- The innermost of three shafts in a robot's forearm. It drives the tool flange's rotation.
- Measured forward from the rear face of its spur gear:
  - spur gear, keyed bore 14.985 mm, 0 to 19;
  - ball bearing, 15 mm bore, 20 to 29, with a 1 mm shim on each side;
  - bonded bronze steady bush, 16.1 mm bore, 539 to 563;
  - two needle cages for a 16 mm race, 1,000.6 to 1,017.6 and 1,059.6 to 1,076.6;
  - thrust bearing and shim, 15.1 mm bore, 1,077 to 1,081;
  - bevel gear, keyed 15 mm bore, from 1,081 to 1,103, to be shrunk on.
- The hollow shaft round it has a 19 mm bore.
- Up to 1,950 rpm, 27 N m at the peak, greased.
- Lathe capacity is half a metre.
- Make 400 a year.

The needles run straight on this shaft, so it needs a hard, ground 16 mm surface. I buy exactly that: hardened shafting to h6, sawn to 1,101 mm. It is twice the lathe's length, so both end seats are ground and the key slots are cut on a long milling table.

The rear seat is 15.012 mm over 30 mm, up to the second shim, which rests on the step to 16. The front seat is 15.027 mm over 25 mm, so the bevel gear's 15 mm bore can be shrunk on. The keys are 5 mm wide in slots 3 mm deep. Counting only the 12 mm circle left under a slot, 27 N m gives about 80 MPa.

Between the ball bearing and the first cage, 985 mm of bare bar would whirl at about 2,000 rpm, right at its working speed. The bush cuts the longest span to 527 mm and lifts that to about 7,000.

The part in CadQuery (millimetres):

```python
"""Twist shaft. Z runs forward, and the spur gear's rear face, from which the brief measures, lies at z = 161."""

import cadquery as cq

JOURNAL = 0.012  # k5 to m5 under a bearing
SHRINK = 0.015  # a gear that shares its seat with a bearing is ground so much under size, and shrunk on
KEY_W, KEY_L, KEY_SUNK = 5, 16, 3  # DIN 6885 A 5 x 5 x 16
bar, seat, start, end = 16, 15, 161, 1262
rear, front = 30, 25  # length of the rear and of the front seat
keys = (171, 1252)
TWIST_LEAD = 0.4  # the hard shaft only has its edges broken
FRONT_SEAT = seat + JOURNAL + SHRINK

shaft = (
    cq.Workplane("XY", origin=(0, 0, start))
    .circle((seat + JOURNAL) / 2)
    .extrude(rear)
    .faces(">Z")
    .workplane()
    .circle(bar / 2)
    .extrude(end - front - start - rear)
    .faces(">Z")
    .workplane()
    .circle(FRONT_SEAT / 2)
    .extrude(front)
    .faces("<Z or >Z")
    .edges()
    .chamfer(TWIST_LEAD)
)

# Mills slots for parallel keys, on the +X side
key_slots = (
    cq.Workplane("YZ", origin=(seat / 2 - KEY_SUNK, 0, 0))
    .pushPoints([(0, z) for z in keys])
    .slot2D(KEY_L, KEY_W, 90)
    .extrude(KEY_SUNK + 1)
)

result = shaft.cut(key_slots)
```
